A treadmill's console stands on two parallel supports; please design the support. Each rises from a level steel foot plate at 51.5 degrees to the floor, the slope of the console's face.

Measure along the support's axis from the point where it meets the plate. The console's back lies against the support's lower side and is held by two M5 screws, 140 and 245 mm up. It is taken off for service, and its wall there must seat flat. Someone who grabs the console's top edge pulls with 300 N, shared by both supports, square to the axis and 525 mm up. The plate is 38 mm wide. Dry indoor use. Two to a machine, 6,000 a year.

The pull bends each support most at its foot: 150 x 525 = 79 N·m. A mild steel box tube, 25 x 25 x 3 mm, has a modulus of about 1,560 mm³ with its corners rounded to 4.5 mm, so the stress there is 50 MPa. The square section gives the console a flat face to lie on and fits the 38 mm plate with room for a weld on both sides.

The lower end is sawn on the slant, 38.5 degrees off square, and stands flat on its plate. The upper end is square and stops 265 mm up, 20 mm past the last screw.

Two 7 mm holes in the lower wall, countersunk to 9 mm, take flush M5 rivet nuts. The 3 mm wall is thin for a tapped thread that gets used at every service, and a raised head would hold the console off the tube. The strut is welded to its foot and powder coated.

CAD program (CadQuery, mm):

```python
"""Strut. Y runs up its axis, with y = 0 at 180 mm from the plate; the console's back lies on the side toward -Z."""

from math import cos, radians, sin, tan
import cadquery as cq

RIVET_HOLE = 7
RIVET_HEAD = 9
ARM_Z = 1196
YOKE = (60, 40, 5, 6)
SLOPE = 51.5
CONSOLE = (0, 1626, 1438)
STRUT = (25, 25, 3, 4.5)
STRUT_Z = -82
STRUT_TOP = 85
STRUT_SCREWS = (-40, 65)
STRUT_FOOT_T = 10


def bar(wide, high, r, start, end):
    """A bar along Y with rounded long edges."""
    return (
        cq.Workplane("XZ", origin=(0, start, 0))
        .rect(wide, high)
        .extrude(start - end)
        .edges("|Y")
        .fillet(r)
    )


YOKE_TOP = ARM_Z + YOKE[1]

foot = (YOKE_TOP + STRUT_FOOT_T - CONSOLE[2] - STRUT_Z * cos(radians(SLOPE))) / sin(radians(SLOPE))

wide, high, wall, r = STRUT
tube = bar(wide, high, r, foot - 50, STRUT_TOP).cut(
    bar(wide - 2 * wall, high - 2 * wall, r - wall, foot - 60, STRUT_TOP + 10)
)

# The foot is sawn at a slant, about X.
slant = high * tan(radians(90 - SLOPE))
offcut = (
    cq.Workplane("YZ")
    .polyline([(foot - 60, -high), (foot + slant, -high), (foot - slant, high), (foot - 60, high)])
    .close()
    .extrude(wide, both=True)
)

# Countersunk, through one wall of the tube.
underside = cq.Plane(origin=(0, 0, -high / 2), xDir=(1, 0, 0), normal=(0, 0, -1))
result = (
    tube.cut(offcut)
    .copyWorkplane(cq.Workplane(underside))
    .pushPoints([(0, -y) for y in STRUT_SCREWS])
    .cskHole(RIVET_HOLE, RIVET_HEAD, 90, depth=5)
)
```
